- Body of the electromagnet that releases a motor's holding brake. Datum: the face toward the armature, z = 0, positive away from it.
- Armature: a steel ring, 110 outside and 58 inside, 0.2 mm away when the brake is on.
- Six springs, 6.5 across and 13.2 long as fitted, push the armature away with 414 N together.
- Coil on its bobbin: 71.4 inside, 90.6 outside, 12 long, giving 313 ampere-turns when hot. Its socket and plug, 6 wide, come out at 105°.
- Three spacers stand on this face at a radius of 50, at 30, 150 and 270°; M4 screws come through them.
- Behind: a flat seat at z = 18, with three M4 screws at a radius of 32 (0, 120, 240°) and a 4 mm dowel at 90°. A fixed hub, 54 across, reaches in to z = 9.
- Room: 114 mm across. 12,000 a year.

The body has to lead flux round the coil, so it is pressed from pure iron powder, which is magnetically soft. The coil's groove is pressed in. Poles, back and bore are ground, and steam-blackening seals the pores.

- Groove: radii 35.5 to 45.5, 13 deep, with 0.2 round the bobbin and 1 mm over it for resin.
- Poles: facing the armature, the inner one has about 1,300 mm² and the outer about 2,450. Over two gaps of 0.2, 313 ampere-turns would pull 1.3 kN if the iron took nothing. The 5 mm back runs near 1.5 T, so the real pull is lower, but 414 N leaves room.
- Spring pockets: six, 7 across and 13 deep, at a radius of 50, in the wider outer pole. With the gap they give the 13.2 mm.
- Bore: 54.1, which slips over the hub.
- A slot 14 wide at 105° lets the socket and plug out.

The part in FreeCAD (millimetres):

```python
"""Magnet body."""

import math
import FreeCAD as App
import Part
from FreeCAD import Vector

LEAD_IN = 0.5
DOWEL_D = 4
DOWEL_DEPTH = 5
TAP_DRILL = {3: 2.5, 4: 3.3, 5: 4.2, 8: 6.8}
MOUTH = 0.3  # countersink at a hole's mouth
POINT = math.tan(math.radians(20))  # height of a 140 degree drill point for each mm of radius
BRAKE_D = 110
BRAKE_BORE = 54.1
BRAKE_L = 18
COIL_GROOVE = (35.5, 45.5, 13)  # inner and outer radius, depth
POLE_R, SPRING_ANGLES, SPACER_ANGLES = 50, (0, 60, 120, 180, 240, 300), (30, 150, 270)
POCKET = (7, 13)
BRAKE_SCREW_R, BRAKE_SCREW_ANGLES, BRAKE_DOWEL_ANGLE, BRAKE_HOLE = 32, (0, 120, 240), 90, (9.5, 11.5)
BRAKE_LEAD_ANGLE = 105
BRAKE_SLOT_W = 14


def polar(radius, degrees):
    return radius * math.cos(math.radians(degrees)), radius * math.sin(math.radians(degrees))


def circle_of(radius, angles):
    return [polar(radius, a) for a in angles]


def section(points):
    """Half a section of a round piece, from (radius, z) points."""
    return Part.Face(Part.makePolygon([Vector(r, 0, z) for r, z in points + points[:1]]))


def mouths(points, z, front=False):
    """Places for holes that are drilled from behind, or from the front."""
    turn = App.Rotation(Vector(1, 0, 0), 180 if front else 0)
    return [App.Placement(Vector(x, y, z), turn) for x, y in points]


def tapped_hole(d, thread, drilled):
    r, core = d / 2, TAP_DRILL[d] / 2
    profile = section([(0, 0), (r + MOUTH, 0), (r, -MOUTH), (r, -thread), (core, -thread), (core, -drilled), (0, -drilled - core * POINT)])
    return profile.revolve(Vector(0, 0, 0), Vector(0, 0, 1), 360)


def dowel_hole():
    """Reamed to the dowel's depth, drilled a little further."""
    r, drill = DOWEL_D / 2, DOWEL_D / 2 - 0.1
    profile = section([(0, 0), (r + MOUTH, 0), (r, -MOUTH), (r, -DOWEL_DEPTH), (drill, -DOWEL_DEPTH), (drill, -DOWEL_DEPTH - 1), (0, -DOWEL_DEPTH - 1 - drill * POINT)])
    return profile.revolve(Vector(0, 0, 0), Vector(0, 0, 1), 360)


def magnet_body_compact():
    inner, outer, depth = COIL_GROOVE
    bore, rim = BRAKE_BORE / 2, BRAKE_D / 2
    points = [(bore, 0), (inner, 0), (inner, depth), (outer, depth), (outer, 0), (rim, 0), (rim, BRAKE_L), (bore + LEAD_IN, BRAKE_L), (bore, BRAKE_L - LEAD_IN)]
    return section(points).revolve(Vector(0, 0, 0), Vector(0, 0, 1), 360)


body = magnet_body_compact()

cuts = [Part.makeCylinder(POCKET[0] / 2, POCKET[1], Vector(x, y, 0)) for x, y in circle_of(POLE_R, SPRING_ANGLES)]

screw_hole = tapped_hole(4, *BRAKE_HOLE)
for place in mouths(circle_of(POLE_R, SPACER_ANGLES), 0, front=True) + mouths(circle_of(BRAKE_SCREW_R, BRAKE_SCREW_ANGLES), BRAKE_L):
    cuts.append(screw_hole.transformed(place.toMatrix()))

for place in mouths([polar(BRAKE_SCREW_R, BRAKE_DOWEL_ANGLE)], BRAKE_L):
    cuts.append(dowel_hole().transformed(place.toMatrix()))

slot = Part.makeBox(16, BRAKE_SLOT_W, 2 * COIL_GROOVE[2], Vector(POLE_R - 8, -BRAKE_SLOT_W / 2, -COIL_GROOVE[2]))
cuts.append(slot.rotated(Vector(0, 0, 0), Vector(0, 0, 1), BRAKE_LEAD_ANGLE))

for tool in cuts:
    body = body.cut(tool)

result = body.removeSplitter()
Part.show(result)
```
